In the fine focus drive of a microscope, a small pinion on the hand shaft turns this gear, which turns the next one, each at 3.5 : 1. Heights are from the outer face of the web that carries it. The driving pinion has 12 teeth of module 0.4, profile shift +0.3, from 9.2 to 11.6. The driven wheel has 42 teeth, shift -0.3, from 6.8 to 8.8. Both axes are 10.8 mm away, and a 3.3 mm stem on the driven wheel's axis passes beside this gear. It turns in a 2.1 mm hole through the web, from -3 to 0, and in a 2.5 mm hole through a steel disc from 11.6 to 13.1. A clutch limits the driving pinion to 2 N mm. The drive should run quietly with little grease. 20,000 are made a year.

Two meshes at different heights call for a wheel and a pinion on one axis. At these loads both can be one acetal moulding, which runs quietly with little grease and needs no joint.

The wheel has 42 teeth with shift -0.3, is 2 mm thick and 17.4 mm across, and clears the neighbouring stem by about 0.5 mm. The pinion below it has 12 teeth. Its +0.3 shift avoids undercut, and the opposite shifts keep the centres at 10.8 mm.

The torque here is 2 x 3.5 = 7 N mm, so the pinion's teeth carry 7 / 2.4 = 2.9 N, or about 12 MPa over the 2 mm mesh.

A slightly tapered stem reaches down to the web. The pivots are 2.02 and 2.42 mm, 0.08 mm under their holes, and the shoulders leave 0.3 mm of end play. The mould is fed on the axis, so the teeth fill evenly all round.

CAD program (build123d, mm):

```python
"""First planet gear. The web's outer face, from which the heights are given, is at z = 36."""

from math import acos, cos, degrees, pi, radians, sin, tan
from build123d import *

ADD = Mode.ADD
SHEET = 1.52
MODULE, BACKLASH = 0.4, 0.05
WEB_Z = (33, 36)
WHEEL, PINION = (42, -0.3), (12, 0.3)  # teeth and shift in each of the fine drive's four meshes, 150 : 1 in all
PLANET_PLAY = 0.08
MIDDLE_Z = (42.8, 44.8)
FIRST_Z = (45.2, 47.2)
DISC_Z = 47.6
WEB_BORES = (6.2, 2.1, 2.1)
DISC_BORE = 2.5


def polar(r, angle):
    return r * cos(radians(angle)), r * sin(radians(angle))


def outline(corners):
    """A face from corners (x, y) or (x, y, radius)."""
    if sum(a[0] * b[1] - b[0] * a[1] for a, b in zip(corners, corners[1:] + corners[:1])) < 0:
        corners = corners[::-1]
    marks = []
    for before, here, after in zip(corners[-1:] + corners[:-1], corners, corners[1:] + corners[:1]):
        at = Vector(here[:2])
        a, b = (Vector(before[:2]) - at).normalized(), (Vector(after[:2]) - at).normalized()
        r, half = here[2] if len(here) > 2 else 0, acos(a.dot(b)) / 2
        marks.append((at + a * r / tan(half), at + (a + b).normalized() * (r / sin(half) - r), at + b * r / tan(half)) if r else (at, None, at))
    edges = []
    for (start, middle, end), following in zip(marks, marks[1:] + marks[:1]):
        edges += [Edge.make_three_point_arc(start, middle, end)] if middle is not None else []
        edges.append(Edge.make_line(end, following[0]))
    return Face(Wire(edges))


def pad(face, start, end, draft=0, on=Plane.XY, mode=ADD):
    """Extrudes a face from one height to another; with draft it narrows toward the end."""
    way = (0, 0, abs(end - start))
    solids = [Solid.extrude_taper(f, way, draft) if draft else Solid.extrude(f, way) for f in face.faces()]
    add([(s if end > start else s.mirror(Plane.XY)).moved(on.location * Pos(0, 0, start)) for s in solids], mode=mode)


def revolved(profile):
    """Corners (diameter, height) or (diameter, height, radius), turned about z."""
    return Solid.revolve(outline([(d / 2, *rest) for d, *rest in profile]).moved(Plane.XZ.location), 360, Axis.Z)


def spin(profile, at=Location(), mode=ADD):
    add(revolved(profile).moved(at), mode=mode)


def post(d, start, end, at=(0, 0), draft=0, on=Plane.XY, mode=ADD):
    """A round boss or core of diameter d at its start; with draft it widens toward the end."""
    spin([(0, start), (d, start), (d + 2 * abs(end - start) * tan(radians(draft)), end), (0, end)], on.location * Pos(*at), mode)


def gear(teeth, shift=0):
    """Involute outline at 20 degrees, with a tooth on +x."""
    pitch_r = MODULE * teeth / 2
    base, root, tip = pitch_r * cos(radians(20)), pitch_r + MODULE * (shift - 1.25), pitch_r + MODULE * (shift + 1)
    involute = lambda r: tan(acos(min(1, base / r))) - acos(min(1, base / r))
    half = lambda r: degrees((MODULE * (pi / 2 + 2 * shift * tan(radians(20))) - BACKLASH) / (2 * pitch_r) + involute(pitch_r) - involute(r))
    low = max(base, root + 0.1)
    radii, edges = (low, (low + tip) / 2, tip), []
    for k in range(teeth):
        side = lambda r, way, n=k: polar(r, n * 360 / teeth + way * half(max(r, low)))
        edges += [Edge.make_line(side(root, -1), side(low, -1)), Edge.make_three_point_arc(*[side(r, -1) for r in radii]), Edge.make_line(side(tip, -1), side(tip, 1)),
                  Edge.make_three_point_arc(*[side(r, 1) for r in radii[::-1]]), Edge.make_line(side(low, 1), side(root, 1)), Edge.make_line(side(root, 1), side(root, -1, k + 1))]
    return Face(Wire(edges))


level = FIRST_Z
driven = MIDDLE_Z

with BuildPart() as wheel:
    pad(gear(*WHEEL), *level)
    pad(gear(*PINION), driven[0] - 0.3, level[0])
    post(3.1, WEB_Z[1] + 0.1, driven[0] - 0.3, draft=1)
    post(WEB_BORES[1] - PLANET_PLAY, WEB_Z[0] + 0.4, WEB_Z[1] + 0.1)
    post(3.2, DISC_Z - 0.2, level[1], draft=1)
    post(DISC_BORE - PLANET_PLAY, level[1], DISC_Z + SHEET)

result = wheel.part
```
